Fixed part of a hand-set screw valve in a vacuum lid. Heights are from the lid's top face.

- Lid: 12.7 mm thick, with an 8.2 mm reamed hole. The top 4.3 mm is a 9.4 mm square with 2.5 mm corners. The joint must hold 68 kPa of vacuum.
- Nut, under the lid: M8 x 1, 12 mm across flats and 5 high.
- Valve seat: a PTFE cup, 6.0 mm outside and 8 high, with its foot at -2.5 and a 2.2 mm outlet. It must stay put when the stem turns.
- Stem: M7 x 0.75, threaded from +5.8 to +14 when shut; up to 150 N mm.
- Outlet: takes a needle with a 6% Luer socket, pushed on by hand. The needle's upper face comes to -20.2.
- Neighbours at 22 mm pitch.
- Sample, methanol and acetonitrile run through it.
- 24,000 a year.

One piece has to seal in the lid, resist the stem's torque, hold the seat and end in a Luer cone. At 24,000 a year that is a moulding, in medical PP for the sample and solvents.

A 9.2 mm square, 4 deep, takes the torque into the lid. Below it, an 8.3 mm plug is 0.1 tight in the reamed hole and makes the seal. An M8 x 1 thread then passes through for a nut, which draws the 13 mm shoulder down.

The seat's bore is 5.9 mm, so the cup is held 0.1 tight, with a lead-in above. Over it the barrel carries 9 mm of M7 thread.

The outlet is a male Luer, 3.96 mm at its tip and 8 long. The narrow bore is made by two pins that meet at a 1.9 mm waist, so each is only about 12 mm long. The mould parts at the shoulder. Splits form the outside thread, and the square holds the piece while the upper core unscrews.

The part in build123d (millimetres):

```python
"""Port body."""

from math import radians, tan
from build123d import *

DRAFT = 0.5
EDGE = 0.5  # chamfer at the end of the outside thread, and radius of the fillets
PRESS = 0.1  # interference between plastic pieces, on the diameter
LUER_TAPER = 0.06
LUER_TIP = 3.96
LUER_L = 8
PORT_HOLE = 8.2  # reamed
BARREL_D, BARREL_H = 13, 14
KEY_AF, KEY_R, KEY_H = 9.2, 2.4, 4  # a square under the shoulder takes the stem's torque into the lid
PLUG_D, PLUG_END = PORT_HOLE + PRESS, -9  # under the square, a plug that is pressed into the lid's hole and seals it
SHANK_D = 8
SHANK_L = 18
SHANK_PLAIN = 10.5
PORT_BORE = 2.2
WAIST_D, WAIST_Z = 1.9, -14  # where the two core pins meet
SEAT_D = 5.9
SEAT_Z = -2.5
SEAT_LEAD = 0.3
STEM_THREAD = 7
BARREL_THREAD_Z = 5


def section(*points):
    """Half section of a round piece, from (diameter, z) points."""
    with BuildSketch(Plane.XZ) as half:
        with BuildLine():
            Polyline([(d / 2, z) for d, z in points], close=True)
        make_face()
    return half.sketch.face()


slope = 2 * tan(radians(DRAFT))
tip = -SHANK_L - LUER_L
with BuildPart() as body:
    revolve(section((0, tip), (LUER_TIP, tip), (LUER_TIP + LUER_TAPER * LUER_L, -SHANK_L),  # male Luer
                    (SHANK_D - 2 * EDGE, -SHANK_L), (SHANK_D, EDGE - SHANK_L), (SHANK_D, -SHANK_PLAIN), (PLUG_D, PLUG_END), (PLUG_D, 0),
                    (BARREL_D, 0), (BARREL_D - slope * BARREL_H, BARREL_H), (0, BARREL_H)), Axis.Z)
    rims = body.edges().filter_by(GeomType.CIRCLE)
    fillet([rims.sort_by(Axis.Z)[-1], rims.sort_by(SortBy.RADIUS)[1]], EDGE)  # top of the barrel, root of the Luer
    with BuildSketch():
        RectangleRounded(KEY_AF, KEY_AF, KEY_R)
    extrude(amount=-KEY_H, taper=DRAFT)
    revolve(section((0, BARREL_H), (STEM_THREAD, BARREL_H), (STEM_THREAD, BARREL_THREAD_Z),
                    (SEAT_D + SEAT_LEAD, BARREL_THREAD_Z), (SEAT_D, BARREL_THREAD_Z - 2 * SEAT_LEAD), (SEAT_D, SEAT_Z),
                    (PORT_BORE, SEAT_Z), (WAIST_D, WAIST_Z), (PORT_BORE, tip), (0, tip)), Axis.Z, mode=Mode.SUBTRACT)

result = body.part
```
